When the breaker is told to close, a link pushes this lever, and the lever turns the latch shaft by 20 degrees. The link must then slip off under it, so that one command closes only once.

Places are from the shaft's axis, at rest.

- Shaft: diameter 9.9, cut to its axis from below. The flat is 11.2 long, falls 13 degrees to the rear and has an M3 thread in it.
- Link: 3 thick. The top corner of its shoulder starts 0.1 behind the axis and 19.1 below. At the stroke's end it stands 10.2 behind and 21.3 below. It can push with 16 N: 30 N from the coil x 16 / 30. A thumb on the close button pushes it too, with its own force x 14.5 / 30.
- Return spring: outside 8, wire 0.5. It pushes forward from behind, about 13 below the axis, and needs locating.
- A rocker and a bearing leave 11.5 along the shaft. The thread and the spring's middle lie 5.2 from the rocker, the link's middle 4.5.

The yearly quantity is 3,000. Indoors, dusty.

The lever's length decides whether the link lets go. I hang a leg 22 below the shaft's flat. Once the shaft has turned 20 degrees, its tip has risen to about 21 below the axis, and the link's corner passes under it. With a leg 3 longer, the link would still hold the lever at the end of its stroke.

The rest is an angle of mild steel, 1.5 thick and 10 wide, which fits the 11.5 along the shaft. Its short side lies on the flat with one M3 screw, and the flat keeps it from turning. If the shaft jams, the coil's 16 N on 21 mm give 336 N mm, or 90 MPa in the leg. A thumb can do more: 50 N on the button give 24 N, 504 N mm and 134 MPa, just under the 140 at which mild steel may yield. A harder push in a jam can bend the leg, and the lever must then be replaced.

The spring needs a seat that can't fall off. A collar is extruded from the leg itself, 6.5 outside and 1.6 high, and stands inside the spring's 7. That takes a punch and die, so the whole lever is stamped. It is zinc plated.

The model, in CadQuery:

```python
"""Closing lever, under the latch shaft's flat. Only the link pushes it, against the return spring.
The origin lies on the shaft's axis, and y points to the rear. The flat is drawn level; at rest it falls 13 degrees to the rear, and the lever with it."""

import cadquery as cq

CLEAR = {3: 3.4, 4: 4.5, 5: 5.5, 6: 6.6, 8: 9, 10: 11}
MOON_D = 10
CLOSING_LEVER_W = 10

PADDLE_T = 1.5
PADDLE_LEG = (5.5, -22)
PADDLE_COLLAR = (5, 1.6, -11.5)
BEND_R = 1  # inside radius of the bend


def paddle(reach, wide):
    face, foot = PADDLE_LEG
    back = face + PADDLE_T
    return (
        cq.Workplane("YZ")
        .polyline([(-reach, 0), (back, 0), (back, foot), (face, foot), (face, -PADDLE_T), (-reach, -PADDLE_T)])
        .close()
        .extrude(wide / 2, both=True)
        .edges(cq.selectors.NearestToPointSelector((0, back, 0)))
        .fillet(BEND_R + PADDLE_T)
        .edges(cq.selectors.NearestToPointSelector((0, face, -PADDLE_T)))
        .fillet(BEND_R)
        .cut(cq.Workplane("XY").circle(CLEAR[3] / 2).extrude(-2))
    )


lever = paddle(MOON_D / 2, CLOSING_LEVER_W)
x = 0

(face, _), (bore, high, z) = PADDLE_LEG, PADDLE_COLLAR
collar = cq.Workplane("XZ", origin=(x, face + PADDLE_T, z)).circle((bore + PADDLE_T) / 2).extrude(-high)
hole = cq.Workplane("XZ", origin=(x, face, z)).circle(bore / 2).extrude(-(PADDLE_T + high))

result = lever.union(collar).cut(hole)
```
